The operator of a stone polisher works from a button box beside the bridge, and its body is wanted, open at top, bottom and back for separate closing sheets. In front it takes a 350 x 296 mm panel with M4 screws at ±165 across and ±141 up from its middle, whose devices and wiring reach 62 mm inside, and the screen's cable from the conduit about 100; one end hangs on a bracket with four M6 screws, 30 and 78 mm behind the front and 86 and 140 mm below the middle, through a 5 mm pad, 130 x 130 mm, that is welded inside it, and has an M25 conduit gland 75 mm behind the front and 125 above. The full box weighs about 8 kg, must allow wiring by hand from the back, stands in spray, and is built 60 times a year.

One sheet folded four times gives front, both ends and two rear lips, with no weld on the upright corners. It is 1.5 mm DC01, which bends cleanly, laser-cut with all its holes and painted after welding.

The body is 380 mm long and 317 high, and a 1.5 mm sheet above and below makes it 320. A depth of 150 mm leaves nearly 90 behind the devices' wiring and about 50 behind the screen's cable, enough for a hand and a screwdriver with the back off. The front has a 332 x 266 mm window, so the panel overlaps it by 9 mm at the sides and 15 above and below.

The lips are 25 mm wide. They stiffen the open back and take clinch nuts in 5.4 mm holes, since 1.5 mm is too thin to tap.

The weight pulls on the bracket's screws with 80 N x 190 mm / 54 mm = 0.28 kN, shared by two. The pad under their heads spreads it over the thin end. Their 6.6 mm holes are low on the end, well away from the 25.5 mm gland hole.

The model, in build123d:

```python
"""Console shell."""

import functools
from build123d import *

Z = Vector(0, 0, 1)
BOTH = (-1, 1)
CLEAR = {3: 3.4, 4: 4.5, 5: 5.5, 6: 6.6, 8: 9, 10: 11, 12: 13.5, 16: 17.5, 20: 22}
CLINCH_HOLE = 5.4  # for a self-clinching nut M4
CASE_T = 1.5
CASE_LIP = 25
GLAND_HOLE = 25
CONSOLE = (380, 320, 150)
CONSOLE_WINDOW = (332, 266)
PANEL_SCREWS = [(a * 165, b * 141) for a in BOTH for b in BOTH]
CONSOLE_BACK_SCREWS = [(a * 175, b * 130) for a in BOTH for b in BOTH]
CONSOLE_BOLTS, CONSOLE_CONDUIT_AT = [(z, y) for z in (-140, -86) for y in (30, 78)], (125, 75)  # height and depth on its left end


def piece(build):
    """Builds a piece once. The line, thickness and radius of its fold stay with it as .features."""
    @functools.cache
    @functools.wraps(build)
    def built(*sizes):
        piece.features = {"holes": [], "threads": [], "keys": []}
        part = build(*sizes)
        part.features = piece.features
        return part
    return built


def shape(points, plane=Plane.XY):
    with BuildSketch(plane) as sketch:
        turn = sum(a[0] * b[1] - a[1] * b[0] for a, b in zip(points, [*points[1:], points[0]]))
        Polygon(*(points if turn > 0 else points[::-1]), align=None)
    return sketch.sketch


def boss(d, z0, z1, spots=((0, 0),), plane=Plane.XY, mode=Mode.ADD):
    with BuildSketch(plane.offset(z0)) as sketch:
        with Locations(*spots):
            Circle(d / 2)
    extrude(sketch.sketch, z1 - z0, mode=mode)


def bore(d, z0, z1, spots=((0, 0),), plane=Plane.XY):
    boss(d, z0, z1, spots, plane, Mode.SUBTRACT)


def folded(line, t, zs, r=None):
    """Sheet to the left of a line of corners, bent to the inside radius r, along z."""
    r, line = r or (t if t < 6 else 1.5 * t), [Vector(p) for p in line]
    piece.features["fold"] = dict(line=line, t=t, r=r)
    z0, z1 = zs if isinstance(zs, tuple) else (-zs / 2, zs / 2)
    lefts = [Z.cross((b - a).normalized()) for a, b in zip(line, line[1:])]
    other = [p + (a + b) * (t / (1 + a.dot(b))) for p, a, b in zip(line, [lefts[0], *lefts], [*lefts, lefts[-1]])]
    with BuildSketch(Plane.XY.offset(z0)) as sketch:
        add(shape([(p.X, p.Y) for p in line + other[::-1]]))
        for k in range(1, len(line) - 1):
            inner, outer = (other[k], line[k]) if lefts[k - 1].cross(lefts[k]).Z > 0 else (line[k], other[k])
            for corner, radius in ((outer, r + t), (inner, r)):
                fillet(sketch.vertices().sort_by_distance(corner)[0], radius)
    extrude(sketch.sketch, z1 - z0)


def case_shell(long, high, deep):
    folded([(-long / 2 + CASE_LIP, deep), (-long / 2, deep), (-long / 2, 0), (long / 2, 0), (long / 2, deep), (long / 2 - CASE_LIP, deep)], CASE_T, high - 2 * CASE_T)


@piece
def make_console_shell():
    long, _, deep = CONSOLE
    with BuildPart() as shell:
        case_shell(*CONSOLE)
        with BuildSketch(Plane.XZ):
            RectangleRounded(*CONSOLE_WINDOW, 4)
        extrude(amount=-CASE_T, mode=Mode.SUBTRACT)
        bore(CLEAR[4], -CASE_T, 0, PANEL_SCREWS, Plane.XZ)
        bore(CLEAR[6], -long, 0, [(y, z) for z, y in CONSOLE_BOLTS], Plane.YZ)
        bore(GLAND_HOLE + 0.5, -long, 0, [CONSOLE_CONDUIT_AT[::-1]], Plane.YZ)
        bore(CLINCH_HOLE, -deep, CASE_T - deep, CONSOLE_BACK_SCREWS, Plane.XZ)
    return shell.part


result = make_console_shell()
```
